A safety scanner hangs at each front corner of a driverless truck, close to the floor. A steel kerb curls round below it to take knocks, but stops short of the truck. Design the piece that closes the kerb's underside and ties it to the bumper.

From the scanner's vertical axis, with x pointing out of the corner:

- The bumper is a flat upright face at x = -73.5 mm.
- The kerb is a half-round of 54 mm inside radius. Its straight sides run back to x = -42.
- The kerb spans 25 to 78 mm above the floor.
- The scanner's window begins at 80 mm, and nothing may stand in front of it.
- Water must not collect inside.
- Two are needed per truck, 300 a year.

There is a gap of 31.5 mm between the kerb's ends and the bumper, and a flat floor alone would be a limp bridge across it. I cut the piece from 5 mm S235 and fold up an ear on each side, so the neck becomes a channel.

The round front has a radius of 54 mm and drops into the kerb for welding. The ears' outer faces are also 108 mm apart. They run from the bumper to x = -20, so they lap the kerb's straight sides by 22 mm and give the welds some length.

The ears end 78 mm above the floor, level with the kerb and below the scanner's window. Between each fold and the round part, 6 mm is cut away so that the bend can't tear the disc. A 20 mm hole in the middle drains it.

The model, in FreeCAD:

```python
"""Scanner sole. Its two ears are the neck that holds the kerb off the bumper."""

import FreeCAD as App
import Part
from FreeCAD import Vector
from math import sqrt

HALF = 450  # half the width
SKIN = 8
INNER = HALF - SKIN
UNDER = 25  # ground clearance
NOTCH_X = 597
CORNER_X, CORNER_Y = 690, HALF + 3  # outside the side plates and ahead of the bumper, so that all 270 degrees are free
CORNER_BACK = (CORNER_X + CORNER_Y - NOTCH_X - INNER) / sqrt(2)  # to the bumper's wing
GUARD_R = 59
KERB_T = 5
KERB_TOP = 78


def bent_ear(knee, length):
    """The ear on the +y side: a quarter bend up from the sole at y = knee, and its flange."""
    bend_z = UNDER + 2 * KERB_T

    def point(y, z):
        return Vector(-CORNER_BACK, y, z)

    def on_bend(radius):
        return point(knee + radius * sqrt(0.5), bend_z - radius * sqrt(0.5))

    outer, inner = 2 * KERB_T, KERB_T
    a, b = point(knee, UNDER), point(knee + outer, bend_z)
    c, d = point(knee + outer, KERB_TOP), point(knee + inner, KERB_TOP)
    e, f = point(knee + inner, bend_z), point(knee, UNDER + KERB_T)
    edges = [
        Part.Arc(a, on_bend(outer), b).toShape(),
        Part.makeLine(b, c),
        Part.makeLine(c, d),
        Part.makeLine(d, e),
        Part.Arc(e, on_bend(inner), f).toShape(),
        Part.makeLine(f, a),
    ]
    return Part.Face(Part.Wire(edges)).extrude(Vector(length, 0, 0))


r, ear = GUARD_R - KERB_T, -20
knee = r - 2 * KERB_T

# disc, cut off straight just ahead of the ears
back = ear + 6
half_chord = sqrt(r**2 - back**2)
p, q = Vector(back, -half_chord, UNDER), Vector(back, half_chord, UNDER)
rim = Part.Arc(p, Vector(r, 0, UNDER), q).toShape()
disc = Part.Face(Part.Wire([rim, Part.makeLine(q, p)])).extrude(Vector(0, 0, KERB_T))

neck = Part.makeBox(CORNER_BACK, 2 * knee, KERB_T, Vector(-CORNER_BACK, -knee, UNDER))
left = bent_ear(knee, CORNER_BACK + ear)
right = left.mirror(Vector(0, 0, 0), Vector(0, 1, 0))
sole = disc.multiFuse([neck, left, right]).removeSplitter()

sole = sole.cut(Part.makeCylinder(20 / 2, KERB_T, Vector(0, 0, UNDER)))  # drain

result = sole.removeSplitter()
Part.show(result)
```
